- Job: the visible face of a rack instrument's front panel. It keeps dust off the key switches and holds the display's window.
- Datum: middle of the panel's lower edge, x right, y up, in mm.
- Panel: flat metal, 482.6 × 132.5 with corners of radius 1, edges broken 0.2. Rack holes of 6.6, also broken 0.2, at x ±232.55, y 5.9 and 126.6.
- Keys: 14 openings in the panel, 17 × 14 to 20 × 22. In each, a switch stem ends level with the panel's face and must move 0.25 when pressed from outside.
- Window: a clear pane, 142.4 × 49.4, centred at (−61, 78) in a panel opening. Only this part holds it. The display behind shows 133 × 40.
- Mains rocker: rim 25 × 31 with corners of radius 2, at (−182, 68), seated on metal.
- Handle feet: 12 × 6 with corners of radius 2.5, at x ±210, y 34.25 and 98.25, seated on metal.
- Indoor use, wiped clean; 300 a year.

The keys decide this part: it must seal the switches yet give 0.25 mm. I use polyester film 0.175 mm thick, laser-cut, with adhesive on its back, and leave it unbroken over all 14 openings. The film flexes there and needs no separate seals.

The display opening is 131 × 38 mm. It hides 1 mm of each edge of the picture and leaves a band (142.4 − 131) / 2 = 5.7 mm wide all round to glue the pane to.

Handles and rocker must sit on metal, so the film is cut away round them: 12.6 × 6.6 mm at each handle foot and 25.4 × 31.4 mm at the rocker's rim.

The outline stays 0.2 mm inside the panel's edge and the rack holes are 7.0 mm. The film therefore ends where the panel's broken edge begins, and has no overhang for a fingernail to lift.

The part in OpenSCAD (millimetres):

```openscad
// Overlay. Unbroken over the keys, so that it seals the switches.
// Origin: the middle of the panel, so y is 66.25 less than in the brief. The glued back lies on z = 0.

$fn = 96;

PANEL_W = 482.6;
PANEL_H = 132.5;
PANEL_R = 1;
RACK_PITCH = [465.1, 120.65];
RACK_HOLE = 6.6;
OVERLAY_T = 0.175;
WINDOW_MASK = 1;
HANDLE_X = 210;
HANDLE_PITCH = 64;
HANDLE_W = 12;
HANDLE_T = 6;
HANDLE_EDGE = 2.5;
ROCKER_X = -182;
ROCKER_Z = 68;
ROCKER_RIM = [25, 31];
LCD_X = -61;
LCD_Z = 78;
WINDOW = [133, 40];
EDGE_BREAK = 0.2;  // width of the panel's broken edge, which the film leaves bare

module grid(pitch, nx = 2, ny = 2) {
    for (i = [0 : nx - 1], j = [0 : ny - 1])
        translate([(i - (nx - 1) / 2) * pitch[0], (j - (ny - 1) / 2) * pitch[1]])
            children();
}

module rounded_rectangle(w, h, r) {
    offset(r = r)
        square([w - 2 * r, h - 2 * r], center = true);
}

module panel_face(inset = 0) {
    difference() {
        rounded_rectangle(PANEL_W - 2 * inset, PANEL_H - 2 * inset, PANEL_R - inset);
        grid(RACK_PITCH)
            circle(r = RACK_HOLE / 2 + inset);
    }
}

module film() {
    linear_extrude(height = OVERLAY_T)
        difference() {
            panel_face(EDGE_BREAK);
            translate([LCD_X, LCD_Z - PANEL_H / 2])
                rounded_rectangle(WINDOW[0] - 2 * WINDOW_MASK, WINDOW[1] - 2 * WINDOW_MASK, PANEL_R);
            translate([ROCKER_X, ROCKER_Z - PANEL_H / 2])
                rounded_rectangle(ROCKER_RIM[0] + 0.4, ROCKER_RIM[1] + 0.4, PANEL_R);
            grid([2 * HANDLE_X, HANDLE_PITCH])
                rounded_rectangle(HANDLE_W + 0.6, HANDLE_T + 0.6, HANDLE_EDGE);
        }
}

film();
```
